- Carries one free-running side wheel of a pool robot. It should be fitted from below without tools.
- Datum: the pool floor under the wheel; x along the axle.
- Wheel: 45 mm across, 16 mm wide (16.4 over its hub), axle 22.5 mm up.
- Axle: a 4 mm stainless pin, 23.3 mm long under its head, with a knurl that stands 0.2 mm larger than its shank, pressed in from one side.
- The fork goes up into a pocket 28.6 mm wide in x and 54 mm long, with a flat roof at 50 mm.
- In the roof is a socket, 18 mm in x by 11 mm, open at 61 mm. A filter lies above, at 68 mm.
- Worst load: 45 N upward, when the robot is set down full of water.
- Sand and chlorinated water all round.
- 600,000 a year.

The socket invites a snap fit, and acetal suits one: it is springy, takes up little water and grips a pressed pin. It is moulded, with a slide on each side for the axle holes.

Two cheeks, 3 mm thick and 17 mm apart, leave 0.3 mm each side of the hub. A 3 mm plate joins them and bears on the pocket's roof, so the 45 N goes straight into the roof and not through the snaps. The plate's underside is at 47 mm, 2 mm above the wheel. Each cheek ends 7 mm below the axle, clear of the floor.

Two legs rise through the socket and hook over its upper rim. Each is up to 2 mm thick, and its hook has to give by 0.7 mm over about 11.5 mm. The strain is about 1.6%, which acetal stands easily. The hooks end at 65 mm, under the filter. The axle holes are 3.98 mm, for a light press on the pin's plain shank; its knurl holds it.

CAD program (build123d, mm):

```python
"""Side fork."""

import math
from build123d import *

TIGHT = 0.02  # of a pin's plain shank in its cored hole; its knurl stands 0.2 larger
SIDE_D = 45
SIDE_ROOF_Z = 50
FORK_GAP = 17
FORK_W = 23
FORK_PLATE = 3
AXLE_D = 4
SOCKET, SOCKET_Z = (18, 11, 0.5), 61
HALF_TURNS = [Rot(0, 0, 0), Rot(0, 0, 180)]
ALONG = Plane((0, 0, 0), x_dir=(1, 0, 0), z_dir=(0, -1, 0))


def slope(degrees):
    return math.tan(math.radians(degrees))


def outline(corners, grow=0.0):
    """A face from corners (u, v, radius), anticlockwise, grown all round by so much."""
    marks = []
    for before, (u, v, radius), after in zip([corners[-1], *corners], corners, [*corners[1:], corners[0]]):
        a, b = Vector(u - before[0], v - before[1]).normalized(), Vector(after[0] - u, after[1] - v).normalized()
        turn = math.atan2(a.cross(b).Z, a.dot(b))
        out, side = Vector(a.Y + b.Y, -a.X - b.X).normalized(), math.copysign(1, turn)
        tip = Vector(u, v) + out * (grow / math.cos(turn / 2))
        radius = radius and max(radius + side * grow, 0.3)
        lead = radius * abs(math.tan(turn / 2))
        marks.append((tip - a * lead, tip - out * (side * radius * (1 / math.cos(turn / 2) - 1)), tip + b * lead, radius))
    edges = []
    for (start, middle, end, radius), following in zip(marks, [*marks[1:], marks[0]]):
        edges += [Edge.make_three_point_arc(start, middle, end)] if radius else []
        edges.append(Edge.make_line(end, following[0]))
    return Face(Wire(edges))


def sharp(points):
    """Corners from points; one that has a radius keeps it."""
    return [(*point, 0)[:3] for point in points]


def mirrored(half):
    """An outline from its right half."""
    return [*sharp(half), *((-u, v, radius) for u, v, radius in sharp(half)[::-1])]


def lofted(*sections, plane=Plane.XY):
    """A solid ruled through sections (corners, height over the plane, growth)."""
    return Solid.make_loft([(plane.offset(z) * outline(corners, grow)).outer_wire() for corners, z, grow in sections], ruled=True)


def prism(corners, low, high, grow=0.0, plane=Plane.XY):
    return Solid.extrude(plane.offset(low) * outline(corners, grow), plane.z_dir * (high - low))


def across(corners, grow=0.0):
    """A side outline of (y, z, radius), drawn out across the robot."""
    return prism(corners, -200, 200, grow, Plane.YZ)


def rod(d, low, high, plane=Plane.XY):
    return Solid.make_cylinder(d / 2, high - low, plane.offset(low))


def two_sided(points, half):
    """An end outline drawn out both ways along y, with draft from the middle."""
    return lofted(*((sharp(points), y, -abs(y) * slope(0.6)) for y in (-half, 0, half)), plane=ALONG)


def fork(axle, roof):
    """Two cheeks under a plate, and the holes for an axle at that height."""
    inner, outer, under = FORK_GAP / 2, FORK_W / 2, roof - FORK_PLATE
    section = mirrored([(inner, under, 1), (inner, axle - 8), (outer, axle - 8), (outer, under, 0.8), (outer + 2, under), (outer + 2, roof)])
    side = mirrored([(6.6, axle - 7, 7), (12, under), (12, roof + 1)])
    return (two_sided(section, 13) & across(side)).cut(*axle_holes(axle))


def axle_holes(axle):
    return [Pos(0, 0, axle) * rod(AXLE_D - TIGHT, start, start + 14, Plane.YZ) for start in (6, -20)]


outer, inner = SOCKET[0] / 2 - 0.1, SOCKET[0] / 2 - 1.8
leg = [(inner - 0.3, SIDE_ROOF_Z - 1), (outer, SIDE_ROOF_Z - 1), (outer, SOCKET_Z + 0.1), (outer + 0.8, SOCKET_Z + 0.1), (outer + 0.8, SOCKET_Z + 0.8), (outer - 0.6, SOCKET_Z + 4), (inner, SOCKET_Z + 4)]
with BuildPart() as side_fork:
    add(fork(SIDE_D / 2, SIDE_ROOF_Z))
    with Locations(*HALF_TURNS):
        add(two_sided(leg, SOCKET[1] / 2 - 0.3))

result = side_fork.part
```
